An earthing switch connects each 24 kV phase to earth with a pair of these parts, which swing 90° from hanging to level and grip a fixed copper knife between them; together they carry 25 kA for 4 s. From the shaft's axis, a 10 mm thick hub between the pair has 11 mm holes at 60 and 95 mm, a spring-loaded M10 bolt at 195 mm presses each part on the knife with about 370 N, and the knife's face, 10 mm thick and 40 mm high, begins at 220 mm, with a neck from 266 mm that must not be touched. Hanging, the pair must leave 180 mm of air to the knife; the switch stands indoors, and 3,600 are needed a year.

Hub and knife are equally thick, so each blade can be a flat strip, cut from copper plate without any bend.

Half of the fault current passes through each: 12,500 / (40 × 6) = 52 A/mm², which heats the copper by roughly 65 K in 4 s. Beside an 11 mm hole it rises to 72 A/mm², but only over a few millimetres.

The blade runs from 40 to 260 mm from the axis. It thus laps the knife by 40 mm and stops short of the neck. Hanging, its edge stands 20 mm from the axis, so 200 mm of air remain to the knife.

Three 11 mm holes take the two hub fixings and the clamp bolt. The corners are rounded to 8 mm. Silver plating keeps the contact resistance low on a joint that may stand open for years.

The model, in build123d:

```python
"""Blade."""

from build123d import *

BLADE, BLADE_W, BLADE_T, BLADE_BOLTS, BLADE_CLAMP = (40, 260), 40, 6, (60, 95), 195


def both(size):
    return (-size, size)


CUT = Mode.SUBTRACT
WAYS = {"+x": (1, 0, 0), "-x": (-1, 0, 0), "+y": (0, 1, 0), "-y": (0, -1, 0), "+z": (0, 0, 1), "-z": (0, 0, -1)}
CLEARANCE = {4: 4.5, 5: 5.5, 6: 6.6, 6.4: 6.5, 8: 9, 10: 11, 12: 13.5, 16: 17.5}


def across(axis, at):
    """The sketch plane square to an axis. Its two coordinates are the other axes, in the order x, y, z."""
    return {"x": Plane.YZ.offset(at), "y": Plane.XZ.offset(-at), "z": Plane.XY.offset(at)}[axis]


def outline(*corners):
    """A face through corners (u, v), or (u, v, radius) where they are rounded."""
    with BuildSketch() as face:
        with BuildLine():
            Polyline(*[corner[:2] for corner in corners], close=True)
        make_face()
        for u, v, radius in (corner for corner in corners if len(corner) == 3 and corner[2]):
            fillet(face.vertices().sort_by_distance((u, v, 0))[0], radius)
    return face.sketch


def rect(us, vs, radius=0):
    return outline((us[0], vs[0], radius), (us[1], vs[0], radius), (us[1], vs[1], radius), (us[0], vs[1], radius))


def discs(diameter, *centres):
    with BuildSketch() as face:
        with Locations(*(centres or [(0, 0)])):
            Circle(diameter / 2)
    return face.sketch


def prism(sketch, axis, start, end, mode=Mode.ADD):
    """Extrudes a sketch along an axis, from start to end."""
    extrude(across(axis, min(start, end)) * sketch, amount=abs(end - start), dir=WAYS["+" + axis], mode=mode)


BLADE_HOLES = [(0, -r) for r in (*BLADE_BOLTS, BLADE_CLAMP)]

with BuildPart() as blade:
    prism(rect(both(BLADE_W / 2), (-BLADE[1], -BLADE[0]), 8), "x", *both(BLADE_T / 2))
    prism(discs(CLEARANCE[10], *BLADE_HOLES), "x", *both(BLADE_T / 2), CUT)

result = blade.part
```
